A 920 kg machine stands on nine levelling feet under two tube frames, one of stainless tube 60 mm wide, one of mild steel tube 50 mm wide. The tube walls there are 3 to 5 mm, too thin for the feet's thread. Design what takes each foot.

Heights from the floor: the tubes' underside is at 122 mm. The foot has an M16 × 2 stud that ends at 116 when the machine is level. An 8 mm lock nut is drawn up from below, and a spanner hexagon on the stud reaches up to 42. The castors hang 2 mm off the floor, so each foot must be able to rise by at least 5 mm to set the machine down on them.

On an uneven floor one foot may carry half the machine, 4.5 kN. The frames are cleaned, then passivated or painted. 225 a year.

A threaded sleeve under the tube gives the stud the depth that the wall lacks. It is turned from 304 bar, tapped M16 × 2 right through, and welded on. One steel for both frames keeps it to one part: 304 can be passivated with the stainless frame, and it welds to mild steel with a suitable filler.

It is 30 mm long. With the machine level, 24 mm of stud is engaged, one and a half diameters, and 6 mm of thread is left above it, so the foot can rise far enough for the castors to take over. The lower end is flat and square for the lock nut, which then sits at 84 to 92 mm, well above the spanner hexagon.

The outside is 34 mm, which leaves 9 mm of wall round the thread and keeps the boss on the flat of the narrower tube. The load presses the boss against the tube, so the weld mainly holds it in place.

The model, in CadQuery:

```python
"""Foot boss."""

import cadquery as cq

FRAME_FOOT = 122

FOOT_BOSS = 30

result = (
    cq.Workplane("XY", origin=(0, 0, FRAME_FOOT - FOOT_BOSS))
    .circle(17)
    .circle(8)
    .extrude(FOOT_BOSS)
)
```
